This is the large gear of a first reduction stage in a robot's forearm drive. It turns a countershaft at up to about 515 rpm, in grease, and reverses constantly. Torque on the shaft is 7 N m rated and 17 N m at peak.

Along the shaft, from the face of its ball bearing (inner ring 11.5 mm outside, outer ring 19 mm):
- a hexagon, 9.03 mm across flats, runs from 0 to 11 and ends at an 11.8 mm shoulder;
- the chamber wall lies at 1, outside the bearing's 19 mm seat;
- the driving pinion's teeth run from 2 to 12: 12 teeth, module 0.8, profile shift +0.3, 43.2 mm away;
- a circlip on a neighbouring shaft begins at 12.1. That shaft's 40 mm hub is centred 61 mm away.

The stage must reduce 8 to 1. There must be no play on the shaft. 150 a year.

Eight to one from 12 teeth means 96, at module 0.8. A profile shift of -0.3 balances the pinion's +0.3 and keeps the 43.2 mm centres. The tip circle is then 77.9 mm, which passes the 40 mm hub by 2 mm.

The teeth are 8 mm wide, from 3 to 11. They stay 2 mm off the chamber wall and 1 mm off the circlip. Peak tooth force is 17 / 0.0384 = 440 N.

A key would leave play under constant reversing, so the wheel is pressed on the hexagon with 0.03 mm of interference. Case hardening would distort that broached hole. I therefore use 42CrMo4, turned, broached and hobbed, and harden only the teeth by induction.

An 18 mm hub lengthens the grip to 11 mm in all. Its last 0.5 mm is an 11.4 mm nose that touches the bearing's inner ring only; a full-width hub would rub on the outer one.

CAD program (CadQuery, mm):

```python
"""J4 wheel. The bearing's face, from which the brief measures, lies at z = 5."""

import math
import cadquery as cq

LEAD = 0.3  # lead-in chamfers

MODULE, COUNT, SHIFT = 0.8, 96, -0.3
WHEEL4_TEETH = (8, 16)
COUNTER_HEX, WHEEL4_NOSE = 9, 5

start, end = WHEEL4_TEETH
tip = MODULE * (COUNT + 2 + 2 * SHIFT) / 2
root = MODULE * (COUNT / 2 - 1.25 + SHIFT)
backlash = 0.05 * MODULE
bore = (COUNTER_HEX + 0.2) / 2


def polar(radius, angle):
    return radius * math.cos(math.radians(angle)), radius * math.sin(math.radians(angle))


def flank(radius, side):
    """A point on the involute of 20 degrees at either side of the first gap."""
    pressure = math.radians(20)
    base = MODULE * COUNT / 2 * math.cos(pressure)
    roll = math.acos(min(1, base / radius))
    half = (math.pi / 2 + 2 * SHIFT * math.tan(pressure) - backlash / MODULE) / COUNT + math.tan(pressure) - pressure - math.tan(roll) + roll
    return polar(radius, 180 / COUNT + side * (180 / COUNT - math.degrees(half)))


# Profile of (radius, z) revolved about z
wheel = (
    cq.Workplane("XZ")
    .polyline([
        (bore + LEAD, WHEEL4_NOSE),
        (5.7, WHEEL4_NOSE),
        (5.7, WHEEL4_NOSE + 0.5),
        (9 - LEAD, WHEEL4_NOSE + 0.5),
        (9, WHEEL4_NOSE + 0.5 + LEAD),
        (9, start),
        (tip - LEAD, start),
        (tip, start + LEAD),
        (tip, end - LEAD),
        (tip - LEAD, end),
        (bore + LEAD, end),
        (bore, end - LEAD),
        (bore, WHEEL4_NOSE + LEAD),
    ])
    .close()
    .revolve(360, (0, 0, 0), (0, 1, 0))
)

hexagon = (
    cq.Workplane("XY", origin=(0, 0, WHEEL4_NOSE))
    .polygon(6, 2 * COUNTER_HEX / math.sqrt(3))
    .extrude(end - WHEEL4_NOSE)
)
wheel = wheel.cut(hexagon)

# Involute gaps of 20 degrees round z, with a tooth on +x
outer = tip + 0.05
middle = (root + outer) / 2
gap = (
    cq.Workplane("XY", origin=(0, 0, start))
    .moveTo(*flank(root, -1))
    .threePointArc(flank(middle, -1), flank(outer, -1))
    .threePointArc(flank(outer + 0.3, 0), flank(outer, 1))
    .threePointArc(flank(middle, 1), flank(root, 1))
    .close()
    .extrude(end - start)
    .val()
)
gaps = cq.Workplane("XY").polarArray(0, 0, 360, COUNT).eachpoint(lambda loc: gap.moved(loc))

result = wheel.cut(gaps)
```
